Design the ring that seals a pipette's piston, where any leak or lost motion becomes a volume error. The piston runs 19 mm up and down in a polished plastic bore of 28.4 mm. Its groove is 23.8 mm across at the bottom and 2 mm wide. Below it the crown is 28.1 mm across; above it is a low shoulder of 25.2 mm, ramped so that the ring can be pushed on from above, with free space beyond. The room under the piston holds the metered air, at a few kilopascals of suction while liquid is drawn; the room above is open to the atmosphere. A spring of only 8.7 N returns the piston, so drag should stay near 1 N. Grease is allowed. Vapours of water and alcohol reach the ring, and 20,000 are wanted per year.

Low drag rules out a ring squeezed between piston and bore, since its whole section would resist. A thin lip only has to bend. It is moulded leaning outward to 29 mm across, 0.3 mm into the bore all round, and it is a little under 1 mm thick. Stretching the heel onto its seat carries the lip out by about 0.15 mm more, so on the piston it stands about 0.45 mm in. It points up, toward the atmosphere, so suction below presses it harder on the wall. I expect about 1 N of greased drag, still to be measured.

Lost motion comes from a ring that floats in its groove. The heel is therefore 2.2 mm high in the 2 mm groove, and pinched. Its 23.4 mm bore is stretched onto the 23.8 mm seat, which seals the inside. The heel's outside is moulded 0.55 mm inside the bore, so it stays clear when stretched and only the lip rubs.

EPDM of 70 Shore A stands water and alcohol; the grease must be a silicone, as mineral grease swells it. The ring is compression moulded with the flash on the heel's bore and the lip's top face, away from the sealing edge.

CAD program (CadQuery, mm):

```python
"""Piston seal. A greased lip seal of 70 Shore A, drawn as moulded. Its heel is stretched on the piston; suction tightens its lip, which drags about 1 N"""

import cadquery as cq

BORE = 28.4
SEAT_R = 11.9
SEAT_W = 2
SEAL_H, SEAL_SQUEEZE, LIP_T, LIP_PRESS = 5, 0.2, 0.95, 0.3

bore, root, edge, heel = SEAT_R - SEAL_SQUEEZE, BORE / 2 - 0.55, BORE / 2 + LIP_PRESS, SEAT_W + SEAL_SQUEEZE

result = (
    cq.Workplane("XZ")
    .polyline([
        (bore, 0),
        (root - 0.1, 0),
        (root, heel - 0.1),
        (edge, SEAL_H - 0.3),
        (edge - 0.25, SEAL_H),
        (edge - LIP_T + 0.1, SEAL_H),
        (root - LIP_T, heel),
        (bore, heel),
    ])
    .close()
    .revolve(360, (0, 0, 0), (0, 1, 0))
)
```
